- One of two upright members that together carry a quadcopter's motor out from its body.
- Datum: the motor's axis at the height of its seat; distances run inboard along the member and down.
- Motor end: bolts flat against a lug with M3 threads 6 and 13 mm inboard, both 6 mm down. The top edge may not rise above the seat.
- Body end: bolts flat against a block with M3 threads 103.2 mm inboard, 6.75 and 13.25 mm down. It stands between two plates that lie 0 and 20 mm down.
- Load: 10 N upward at the motor axis, from a spinning propeller, so stiffness matters more than strength.
- Propeller wash blows straight down past it.
- It is used on left and right sides alike.
- 3,200 a year; low mass.

Bending stiffness comes from depth, so the member is a flat plate on edge: 20 mm deep at the body, tapering to 12.3 mm near the motor, where the moment is small. Only its 3 mm thickness faces the wash.

Ten triangular windows leave 3 mm chords, 2 mm diagonals and uprights between them. At the innermost upright, 96 mm from the motor, each chord carries 10 × 96 / 16.8 = 57 N on 9 mm², about 6 MPa. What remains weighs about 9.7 g.

7075-T6 gives 72 GPa in every direction. At 3,200 a year a laser cuts outline, windows and the four 3.2 mm holes in one pass, with the grain along the chords. Window corners have a 0.8 mm radius. Tumbling takes off the burr, and anodising protects the surface.

There are no countersinks or bends, so the same piece turns over for the other side.

The part in CadQuery (millimetres):

```python
"""Truss, drawn lying flat: x = 0 is the motor's axis, with the body toward -x; y = 0 is the height of the seat, with y up; z runs through the thickness."""

import cadquery as cq

PLATE_T = 3
TRUSS_H = 20
M3_CLEAR = 3.2
TRUSS_ROOT, TRUSS_KNEE, TRUSS_HEEL, TRUSS_TIP = -107, -99, -4.5, -0.5
HEEL_H, TIP_H = 12.3, 8
CHORD, WEB = 3, 2
WINDOW_R = 0.8  # in the window corners
TRUSS_POSTS = [-96, -78, -60.5, -45.5, -30.5, -18]
TIP_SCREWS, TIP_SCREW_DROP = (-6, -13), 6
ROOT_SCREW, ROOT_SCREW_PITCH = -103.2, 6.5


def span(width):
    return -width / 2, width / 2


def truss_depth(x):
    return TRUSS_H + (HEEL_H - TRUSS_H) * (x - TRUSS_KNEE) / (TRUSS_HEEL - TRUSS_KNEE)


TRUSS_HOLES = [(x, -TIP_SCREW_DROP) for x in TIP_SCREWS] + [(ROOT_SCREW, -TRUSS_H / 2 + dz) for dz in span(ROOT_SCREW_PITCH)]

truss = (
    cq.Workplane("XY")
    .polyline([(TRUSS_ROOT, 0), (TRUSS_ROOT, -TRUSS_H), (TRUSS_KNEE, -TRUSS_H), (TRUSS_HEEL, -HEEL_H), (TRUSS_TIP, -TIP_H), (TRUSS_TIP, 0)])
    .close()
    .extrude(PLATE_T)
    .edges("|Z")
    .fillet(0.5)
)

top = [(x, WEB / 2 - CHORD) for x in TRUSS_POSTS]
low = [(x, CHORD - WEB / 2 - truss_depth(x)) for x in TRUSS_POSTS]
for bay in range(len(TRUSS_POSTS) - 1):
    a, b = (low, top) if bay % 2 else (top, low)
    for nodes in ([a[bay], a[bay + 1], b[bay + 1]], [a[bay], b[bay], b[bay + 1]]):
        window = (
            cq.Workplane("XY")
            .polyline(nodes)
            .close()
            .offset2D(-WEB / 2, "intersection")
            .extrude(PLATE_T)
            .edges("|Z")
            .fillet(WINDOW_R)
        )
        truss = truss.cut(window)

truss = truss.faces(">Z").workplane(origin=(0, 0, 0)).pushPoints(TRUSS_HOLES).hole(M3_CLEAR)

result = truss
```
